This link joins a welding robot's shoulder to its elbow, on one side of both. Two reducer outputs face it in one plane, with parallel axes 615 mm apart. The shoulder's is 135 mm across, with six M14 threads at 43 to 50 mm radius; the elbow's is 105 mm across, with six M10 at 33 to 38 mm. An 8 mm pin clocks each. The reducers' cases and screw heads end 13 mm behind the outputs' faces. A 23 mm cable loom must pass from shoulder to elbow under cover, and a 13.5 mm welding cable is clamped outside. The shoulder gives up to 1,029 N m and the elbow 412. A 25 mm stop pin, 121 mm from the shoulder axis and 7° behind the line to the elbow, takes blows of 94 kN. Spatter falls on it. The elbow's two stop pins, 92 mm from the elbow axis, strike a lug on this link with 20 kN. Each reducer also needs a grease port through the link. 400 a year.

The arm bends and twists, because its load lies to one side, so I want a closed section that also hides the loom. A ductile iron sand casting with a cored tunnel gives both, with walls of about 8 mm. It bows backward between the bosses.

Each output sits in a machined recess 11 mm deep, which centres it and leaves 2 mm to the reducer's case. Both recesses are cut in one holding, so the axes stay parallel.

Pockets open on the outer side, so the screws go in from there through a 21 mm web. With about 88 kN in each M14 and a friction of 0.15, the shoulder joint holds 6 x 88 x 0.15 x 0.048 = 3.8 kN m against 1.03. The pins only clock the joint.

The loom enters by the lower pocket and leaves by the upper one. The stop pin has a 50 mm boss, reamed through. Two outer pads carry the welding cable's clamps.

The model, in CadQuery:

```python
"""Lower arm.

x points forward, y to the robot's left and z up to the elbow. The origin is on the shoulder axis, in the robot's middle plane; the outputs' faces lie at y = -96.
"""

import math
import cadquery as cq

DRILL_POINT, JIG_POINT = 140, 118  # carbide drills on the mill and lathe, twist drills in a jig


class Holes:
    """Like holes whose mouths look toward side, at level on that axis and at spots on the other two.
    kind: drill (through), tap (blind), tap through, ream, dowel (reamed to its foot), bore, or seat (H7, with a lead-in).
    above: metal that stands over the mouth and goes with it."""

    def __init__(self, side, level, spots, d, depth, kind="drill", above=0, point=DRILL_POINT):
        self.side, self.level, self.spots = side, level, spots
        self.d, self.depth, self.kind = d, depth, kind
        self.above, self.point = above, point


def polar(radius, angle, centre=(0, 0)):
    return centre[0] + radius * math.cos(math.radians(angle)), centre[1] + radius * math.sin(math.radians(angle))


def grid_of(across, along, centre=(0, 0)):
    return [(centre[0] + i * across / 2, centre[1] + j * along / 2) for i, j in ((-1, -1), (1, -1), (1, 1), (-1, 1))]


def oblong(low, high, radius):
    """The four circles of a rectangle with round corners."""
    middle = (low[0] + high[0]) / 2, (low[1] + high[1]) / 2
    return [(*corner, radius) for corner in grid_of(high[0] - low[0] - 2 * radius, high[1] - low[1] - 2 * radius, middle)]


def zero_mark(side, level, spot):
    """A hole for the mastering gauge: an axis is at zero when the holes in its two links are in line."""
    return Holes(side, level, [spot], 3, 4, "dowel", 2, JIG_POINT)


ARM_LENGTH = 615  # J2 to J3
CENTRE = (0, 0)
ARM_TOP = (0, ARM_LENGTH)
DRAFT, STOCK, LEAD_IN = 1.2, 3, 0.5  # upright cast walls lean by the draft
SLOPE = math.tan(math.radians(DRAFT))
PITCH = {3: 0.5, 4: 0.7, 5: 0.8, 6: 1, 8: 1.25, 10: 1.5, 12: 1.75, 14: 2, 16: 2}
J2_PAD_R = 121
ARM_INNER, ARM_SEAT, ARM_FLOOR, ARM_WALL = -85, -96, -117, 8
ARM_FOOT_R, ARM_HEAD_R = 97, 76
ARM_FRONT = [(55, 102), (22, 165), (-1, 225), (-13, 300), (-11, 372), (0, 432), (19, 487), (46, 540)]
ARM_BACK = [(-100, 540), (-124, 470), (-142, 385), (-146, 310), (-143, 240), (-133, 175), (-115, 90)]
ARM_CROWN = [(-110, -112, 112, -121, -122), (-20, -114, 112, -121, -123), (60, -124, 98, -123, -132), (168, -146, 40, -124, -151), (310, -162, 4, -117, -162),
             (460, -142, 26, -122, -151), (560, -110, 76, -123, -131), (630, -92, 92, -121, -123), (700, -90, 90, -121, -122)]  # z, x from, to, y at the edges, y at the crown
FOOT_POCKET = [(0, 0, 89), (-52, 138, 33)]
HEAD_POCKET = [(*ARM_TOP, 67), (-46, 490, 32)]
WELD_CLAMPS = [((-68, 207), 17), ((-70, 412), -14)]  # place, and slant of the arm there
CLAMP_PAD, ZERO_LUG_FACE, STOP_LUG_FACE = -160, -71, -58
J2_PAD, J2_PAD_SEAT = polar(J2_PAD_R, 97), -72
RV_40E_OUTPUT, RV_20E_OUTPUT = 135, 105
CLEARANCE = {3: 3.4, 4: 4.5, 5: 5.5, 6: 6.6, 8: 9, 10: 11, 12: 13.5, 14: 15.5}
MAIN_STOP_D = 25


def moved(spots, by):
    return [(x + by[0], y + by[1]) for x, y in spots]


def two_groups(middle, outer, angle):
    """A cycloidal carrier's six screws: three on each side of its cranks."""
    return [polar(r, angle + half + off) for half in (0, 180) for r, off in ((outer, -35), (middle, 0), (outer, 35))]


J2_OUTPUT_BOLTS = two_groups(43, 50, 16)
J2_DOWEL = polar(52, -44)
J2_PORT = polar(50, -71)
J3_OUTPUT_BOLTS = two_groups(33, 38, -4)
J3_DOWEL = polar(40, 56)
J3_PORT = polar(37, 90)
J2_ZERO_OFFSET = 17
ARM_TUNNEL = [(110, -108, 38, -118, -131), (168, -121, 10, -123, -143), (310, -138, -24, -122, -154), (460, -117, -2, -122, -143), (520, -97, 24, -119, -130)]
ARM_CLIP_SEAT = -106
ARM_SEATS = [Holes("+Y", ARM_INNER, [spot], output, ARM_INNER - ARM_SEAT, "seat") for spot, output in ((CENTRE, RV_40E_OUTPUT), (ARM_TOP, RV_20E_OUTPUT))]
ARM_FLOORS = [Holes("-Y", ARM_FLOOR - STOCK, [pocket[0][:2]], 2 * pocket[0][2] - 1, STOCK, "bore") for pocket in (FOOT_POCKET, HEAD_POCKET)]
FOOT_BOLTS = Holes("-Y", ARM_FLOOR, J2_OUTPUT_BOLTS, CLEARANCE[14], ARM_SEAT - ARM_FLOOR)
HEAD_BOLTS = Holes("-Y", ARM_FLOOR, moved(J3_OUTPUT_BOLTS, ARM_TOP), CLEARANCE[10], ARM_SEAT - ARM_FLOOR)
ARM_DOWELS = Holes("+Y", ARM_SEAT, [J2_DOWEL, *moved([J3_DOWEL], ARM_TOP)], 8, 12, "dowel", point=JIG_POINT)
ARM_GREASE = Holes("-Y", ARM_FLOOR, [J2_PORT, *moved([J3_PORT], ARM_TOP)], 10, ARM_SEAT - ARM_FLOOR, "tap through")
ARM_CLIP_TAP = Holes("-Y", ARM_CLIP_SEAT, [(-33, 142)], 6, 12, "tap")
ARM_EARTH_TAP = Holes("-Y", -99, [(-72, 96)], 5, 8.5, "tap")
ARM_ZEROS = [zero_mark("+Y", ZERO_LUG_FACE, (J2_ZERO_OFFSET, 116)), zero_mark("+Y", STOP_LUG_FACE, (0, ARM_LENGTH - 108))]
J2_PIN_HOLE = Holes("+Y", J2_PAD_SEAT, [J2_PAD], MAIN_STOP_D, J2_PAD_SEAT - ARM_CLIP_SEAT + 1, "ream")
SADDLE_SPAN = 34
CLAMP_FACES = Holes("-Y", CLAMP_PAD - 2, [spot for spot, _ in WELD_CLAMPS], 58, 2, "bore")
CLAMP_TAPS = Holes("-Y", CLAMP_PAD, [polar(SADDLE_SPAN / 2, slant + half, spot) for spot, slant in WELD_CLAMPS for half in (0, 180)], 5, 16, "tap through")
ARM_DRAINS = Holes("+Y", ARM_INNER, [(-78, 74), (14, 95), (-22, 526), (-64, 556)], 7, ARM_WALL + 1)  # they also take the fixture's screws
LOWER_ARM_CUTS = [ARM_DRAINS, *ARM_SEATS, J2_PIN_HOLE, *ARM_FLOORS, FOOT_BOLTS, HEAD_BOLTS, ARM_DOWELS, ARM_GREASE, ARM_CLIP_TAP, ARM_EARTH_TAP, *ARM_ZEROS, CLAMP_FACES, CLAMP_TAPS]


def outline(sketch, rounds):
    """Draws the wire round circles (x, y, radius), taken anticlockwise and joined by tangents."""
    pairs = list(zip(rounds, rounds[1:] + rounds[:1]))
    out = [math.degrees(math.atan2(b[1] - a[1], b[0] - a[0]) - math.acos((a[2] - b[2]) / math.dist(a[:2], b[:2]))) for a, b in pairs]
    sketch = sketch.moveTo(*polar(rounds[0][2], out[-1], rounds[0]))
    for k, (a, b) in enumerate(pairs):
        swept = (out[k] - out[k - 1]) % 360
        sketch = sketch.threePointArc(polar(a[2], out[k - 1] + swept / 2, a), polar(a[2], out[k], a))
        sketch = sketch.lineTo(*polar(b[2], out[k], b))
    return sketch.close()


def prism(rounds, start, end, draft=0, spot=CENTRE, turn=0):
    """The outline round the circles, extruded along y from start to end, with draft."""
    sketch = cq.Workplane("XZ", origin=(spot[0], start, spot[1])).transformed(rotate=(0, 0, turn))
    return outline(sketch, rounds).extrude(start - end, taper=draft)


def disc(diameter, spot, start, end, draft=0):
    return cq.Workplane("XZ", origin=(spot[0], start, spot[1])).circle(diameter / 2).extrude(start - end, taper=draft)


def pilot(holes):
    """Diameter and full depth of the drill that goes before a tap or reamer."""
    if holes.kind == "ream":
        return holes.d - 0.2, holes.depth + 1.5
    return round(holes.d - PITCH[holes.d] + 0.01, 1), holes.depth + 3 * PITCH[holes.d]


def hole_profile(holes):
    r, top, floor, cone = holes.d / 2, holes.above, -holes.depth, math.tan(math.radians(holes.point / 2))
    if holes.kind in ("tap", "ream"):
        d, depth = pilot(holes)
        return [(0, top), (r, top), (r, floor), (d / 2, floor), (d / 2, -depth), (0, -depth - d / 2 / cone)]
    if holes.kind == "dowel":
        return [(0, top), (r, top), (r, floor), (0, floor - r / cone)]
    if holes.kind == "seat":
        return [(0, 0), (r + LEAD_IN, 0), (r, -LEAD_IN), (r, floor), (0, floor)]
    return [(0, top), (r, top), (r, floor), (0, floor)]


def machine(body, *features):
    """Cuts holes from the body."""
    for holes in features:
        way = 1 if holes.side == "+Y" else -1
        profile = [(r, way * height) for r, height in hole_profile(holes)]
        tool = cq.Workplane("XY").polyline(profile).close().revolve(360, (0, 0, 0), (0, 1, 0))
        for x, z in holes.spots:
            body = body.cut(tool.translate((x, holes.level, z)))
    return body


def even(rows, count=12):
    """Rows at even steps of their first size, on curves that pass through the given ones and never overshoot them."""
    rates = [[(v - u) / (b[0] - a[0]) for u, v in zip(a, b)] for a, b in zip(rows, rows[1:])]
    slopes = [rates[0], *([2 * p * q / (p + q) if p * q > 0 else 0 for p, q in zip(a, b)] for a, b in zip(rates, rates[1:])), rates[-1]]
    out = []
    for i in range(count):
        x = rows[0][0] + (rows[-1][0] - rows[0][0]) * i / (count - 1)
        k = min(sum(r[0] <= x for r in rows), len(rates)) - 1
        h = rows[k + 1][0] - rows[k][0]
        t = (x - rows[k][0]) / h
        out.append([(1 + 2 * t) * (1 - t) ** 2 * a + t * (1 - t) ** 2 * h * p + t * t * (3 - 2 * t) * b + t * t * (t - 1) * h * q
                    for a, b, p, q in zip(rows[k], rows[k + 1], slopes[k], slopes[k + 1])])
    return out


def arm_plan(level, inset=0):
    """The lower arm from the side: two bosses and the bowed edges between them."""
    foot, head = ARM_FOOT_R - inset, ARM_HEAD_R - inset
    return (
        cq.Workplane("XZ", origin=(0, level, 0))
        .moveTo(*polar(foot, 193))
        .threePointArc(polar(foot, 193 + 99), polar(foot, 193 + 198))
        .spline([*moved(ARM_FRONT, (-1.1 * inset, 0)), polar(head, -26, ARM_TOP)],
                tangents=[polar(1, 193 + 198 + 90), polar(1, -26 + 90)], includeCurrent=True)
        .threePointArc(polar(head, -26 + 93.5, ARM_TOP), polar(head, -26 + 187, ARM_TOP))
        .spline([*moved(ARM_BACK, (1.1 * inset, 0)), polar(foot, 193)],
                tangents=[polar(1, -26 + 187 + 90), polar(1, 193 + 90)], includeCurrent=True)
        .close()
        .val()
    )


def crowned(rows, back):
    """A loft of sections that are flat at y = back and arched on the outer side."""
    wires = [
        cq.Workplane("XY", origin=(0, 0, z))
        .moveTo(x0, edge)
        .threePointArc(((x0 + x1) / 2, crown), (x1, edge))
        .lineTo(x1, back)
        .lineTo(x0, back)
        .close()
        .val()
        for z, x0, x1, edge, crown in even(rows, 16)
    ]
    return cq.Workplane(obj=cq.Solid.makeLoft(wires))


def lower_arm_form():
    walls = cq.Solid.makeLoft([arm_plan(ARM_INNER - deep, deep * SLOPE) for deep in (0, 90)], True)
    form = (
        cq.Workplane(obj=walls)
        .intersect(crowned(ARM_CROWN, ARM_INNER + 10))
        .edges()
        .filter(lambda e: e.BoundingBox().ymax < ARM_FLOOR + 10)
        .fillet(3)
    )
    for spot, slant in WELD_CLAMPS:
        form = form.union(prism(oblong((-27, -13), (27, 13), 8), -140, CLAMP_PAD - 2, 8, spot, slant))
    form = form.union(prism(oblong((-42, 100), (22, 144), 14), ARM_INNER, J2_PAD_SEAT, 3))  # seat of the shoulder's pad
    for end in (ZERO_LUG_FACE, ARM_INNER - 6):  # the lug for the shoulder's zero mark
        form = form.union(prism(oblong((6, 106), (46, 135), 5), ARM_INNER, end, 3))
    stop = prism(oblong((-9, ARM_LENGTH - 116), (9, ARM_LENGTH - 80), 4), ARM_INNER, STOP_LUG_FACE, 2)
    return form.union(stop.faces(">Y").edges().fillet(2))  # the elbow's stop


def pocket_room(pocket, back):
    x, z, r = pocket[0]
    return (
        prism(pocket, back - 0.5, -185)
        .cut(disc(2 * r + 1, (x, z), back, ARM_FLOOR + 1))
        .cut(disc(2 * r - 3, (x, z), back, ARM_FLOOR - STOCK))
    )


def lower_arm_room():
    """The two pockets, and the tunnel that takes the loom from one to the other."""
    back = ARM_INNER - ARM_WALL
    room = pocket_room(FOOT_POCKET, back).union(pocket_room(HEAD_POCKET, back)).union(crowned(ARM_TUNNEL, back))
    for recess in ARM_SEATS:
        room = room.union(disc(recess.d - 2 * STOCK, recess.spots[0], ARM_SEAT + STOCK, ARM_INNER + 15))
    x, z = ARM_CLIP_TAP.spots[0]
    return (
        room.cut(prism([(x, z, 11), (x - 28, z, 11)], back + 1, ARM_CLIP_SEAT, 3))
        .cut(disc(2 * MAIN_STOP_D, J2_PAD, back + 1, ARM_CLIP_SEAT, 3))  # boss for the stop pin
        .cut(disc(16, ARM_EARTH_TAP.spots[0], back + 1, ARM_EARTH_TAP.level, 3))
    )


arm = lower_arm_form().cut(lower_arm_room())
result = machine(arm, *LOWER_ARM_CUTS)
```
